The drive axle of a palm-size toy robot must turn at a third of the speed of a nylon pinion with 8 teeth of module 0.3, shifted by +0.25, whose axis is 4.85 mm away; the gear that does this turns at up to 167 rpm and carries at most 4 mN m, when a clutch ahead of it slips. Its seat is a knurled part of the axle, 1.7 mm across, that ends at a collar; counted from the collar's face, the pinion's teeth reach 2.5 mm along the seat, and the wall of the greased chamber, about 8.2 mm across, stands at 2.6 mm. The axle is pushed into the gearbox along its own length, with the gear's collar side first, so the gear slides into mesh along its axis, and 200,000 gears a year are needed.

A third of the speed means 24 teeth. Acetal runs well against the nylon pinion, and a mould makes the teeth finished.

The pinion's teeth are shifted out by 0.25 module, so these are shifted in by the same amount and the axle distance stays near the standard 4.8 mm. The tips are then 7.65 mm across and clear the chamber.

At 4 mN m the force on a tooth is 4 / 3.6 = 1.1 N. On a 2 mm face this bends the tooth with about 6 MPa, which is little for acetal.

The bore is 1.66 mm for a press on the knurl. A 3.7 mm hub makes it 2.4 mm long, for grip, and ends 0.2 mm from the chamber wall. It stays clear of the wall, as the axle can slide only 0.1 mm that way before the drive wheel's hub meets the gearbox. The teeth are chamfered on the collar side, which enters the mesh first.

CAD program (build123d, mm):

```python
"""Axle gear. z = 0 lies against the axle's collar."""

import math
from build123d import *

DOWN = (Align.CENTER, Align.CENTER, Align.MAX)
DRAFT = 0.7
PLAY = 0.1
PRESS = 0.04
LEAD_IN = 0.3
MODULE = 0.3
GEAR_TEETH = 24
SHIFT = 0.25
BACKLASH = 0.03
GEAR_W = 2
GEAR_X = -4.7
CHAMBER_X = -7.3
AXLE_SEAT_D = 1.7
GEAR_HUB_X = CHAMBER_X + 2 * PLAY


def polygon(points, radius=0):
    with BuildSketch() as outline:
        with BuildLine():
            if radius:
                FilletPolyline(*points, radius=radius, close=True)
            else:
                Polyline(*points, close=True)
        make_face()
    return outline.sketch


def drawn(outline, axis, start, end, draft=DRAFT):
    """The outline, true to size at start, drawn along the axis to end and shrinking by the draft. It is (y, z) along x, (x, z) along y, (x, y) along z."""
    face = outline.faces()[0]
    solid = Solid.extrude(face, (0, 0, abs(end - start)))
    if draft:
        solid = solid.draft(solid.faces() - solid.faces().filter_by(Plane.XY), Plane.XY, draft)
    plane, way = {"x": (Plane.YZ, 1), "y": (Plane.XZ, -1), "z": (Plane.XY, 1)}[axis]
    if way * (end - start) < 0:
        solid = solid.mirror(Plane.XY)
    return solid.moved(Location(plane.offset(way * start)))


def heading(u, v, axis, start, end):
    """Origin and direction of something round that runs along the axis from start to end."""
    origin, way = {"x": ((start, u, v), (1, 0, 0)), "y": ((u, start, v), (0, 1, 0)), "z": ((u, v, start), (0, 0, 1))}[axis]
    return origin, Vector(way) * (end - start)


def turned(profile, origin=(0, 0, 0), way=(0, 0, 1)):
    """A profile of (radius, height) turned about an axis."""
    solid = Solid.revolve((Plane.XZ * polygon(profile)).faces()[0], 360, Axis.Z)
    return solid.moved(Location(Plane(origin, z_dir=way)))


def bore(u, v, d, axis, start, end):
    """A plain hole with a lead-in at start."""
    r, length = d / 2, abs(end - start)
    return turned([(0, 0), (r + LEAD_IN, 0), (r, LEAD_IN), (r, length), (0, length)], *heading(u, v, axis, start, end))


def teeth(count, shift=0, addendum=1):
    """Outline of an involute gear, 20 degrees, with a tooth along +x."""
    pressure, pitch = math.radians(20), MODULE * count / 2
    base, root, tip = pitch * math.cos(pressure), pitch + MODULE * (shift - 1.25), pitch + MODULE * (shift + addendum)
    thick = MODULE * (math.pi / 2 + 2 * shift * math.tan(pressure)) - BACKLASH
    involute = lambda angle: math.tan(angle) - angle
    half = lambda r: thick / (2 * pitch) + involute(pressure) - involute(math.acos(min(base / r, 1)))
    at = lambda r, angle: (r * math.cos(angle), r * math.sin(angle))
    foot, step = max(base, root), 2 * math.pi / count
    with BuildSketch() as gear:
        with BuildLine():
            for k in range(count):
                mid = k * step
                for way in (1, -1):
                    ThreePointArc(*[at(r, mid + way * half(r)) for r in (foot, (foot + tip) / 2, tip)])
                    if root < foot:
                        Line(at(root, mid + way * half(foot)), at(foot, mid + way * half(foot)))
                ThreePointArc(at(tip, mid - half(tip)), at(tip, mid), at(tip, mid + half(tip)))
                ThreePointArc(at(root, mid + half(foot)), at(root, mid + step / 2), at(root, mid + step - half(foot)))
        make_face()
    return gear.sketch


def bevelled(gear, z, way):
    """The gear with the ends of its teeth chamfered at z, where they slide into mesh; way points out of that face."""
    tip = gear.bounding_box().max.X
    return gear.cut(turned([(tip - 2 * LEAD_IN, LEAD_IN), (tip + LEAD_IN, LEAD_IN), (tip + LEAD_IN, -2 * LEAD_IN)], (0, 0, z), (0, 0, way)))


with BuildPart() as gear:
    add(bevelled(drawn(teeth(GEAR_TEETH, -SHIFT), "z", 0, -GEAR_W, 0), 0, 1))
    Cylinder(AXLE_SEAT_D / 2 + 1, GEAR_X - GEAR_HUB_X, align=DOWN)
    add(bore(0, 0, AXLE_SEAT_D - PRESS, "z", 0, GEAR_HUB_X - GEAR_X), mode=Mode.SUBTRACT)

result = gear.part
```
